- What the finger pushes to let air out of a tyre inflator; it takes about 24 N to open at 10 bar.
- Datum: the outer end face of the valve's housing, outward positive, mm.
- Housing: 10 mm hexagon with a 6.0 pocket, 8 deep, which guides the button.
- Pin on the same axis: a 3.3 shoulder at -2.5, then a 2.523 js7 end reaching +1.5. The button is pressed onto this end against the shoulder, and nothing else holds it.
- Spring: 5.2 outside, 0.5 wire, bears on the button at -2.5 with 4 to 6 N.
- Travel: 1.5 inward, ending firmly on the housing's face, so that a hard push doesn't load the pin.
- Outdoors, wet or gloved hands. 200,000 a year.

A shank for guidance and a wider head for the finger do the whole job. Both are turned from C360 brass, the shank and reamed hole in one set-up so that they run true, the crown in a second.

The shank is 5.92 mm in the 6.0 mm pocket and 4 mm long. It starts at the pin's shoulder, so the head's underside stands 1.5 mm off the housing: that is the travel. The head is 8 mm across and lands on a 1 mm wide ring of the housing's face.

The hole is 2.5 mm and 5 mm deep, 1 mm deeper than the pin's end, so the button seats on the shoulder first. The head is 3.5 mm high, which leaves 1.75 mm of metal over the drill's point. A 2 mm radius rounds it for the finger.

The model, in CadQuery:

```python
"""Bleed button. Z points outward from the shank's inner end, which lies at -2.5 from the housing's outer face."""

from math import radians, tan
import cadquery as cq

PIN_CHAMFER = 0.3
DRILL_POINT = tan(radians(31))  # rise of a 118 degree point for each mm of radius
BUTTON_D = 8
BUTTON_H = 3.5
BUTTON_R = 2
BUTTON_SHANK_D, BUTTON_SHANK_L, BUTTON_HOLE_L = 5.92, 4, 5
PIN_END_D = 2.5


def section(points):
    """Half the section of a round piece about Z, from (diameter, z) corners."""
    return cq.Workplane("XZ").polyline([(d / 2, z) for d, z in points]).close()


hole = section(
    [
        (0, 0),
        (PIN_END_D, 0),
        (PIN_END_D, BUTTON_HOLE_L),
        (0, BUTTON_HOLE_L + PIN_END_D / 2 * DRILL_POINT),
    ]
).revolve(360, (0, 0, 0), (0, 1, 0))

button = (
    cq.Workplane("XY")
    .circle(BUTTON_SHANK_D / 2)
    .extrude(BUTTON_SHANK_L)
    .faces("<Z")
    .edges()
    .chamfer(PIN_CHAMFER)
    .faces(">Z")
    .workplane()
    .circle(BUTTON_D / 2)
    .extrude(BUTTON_H)
    .faces(">Z")
    .edges()
    .fillet(BUTTON_R)
    .cut(hole)
)

result = button
```
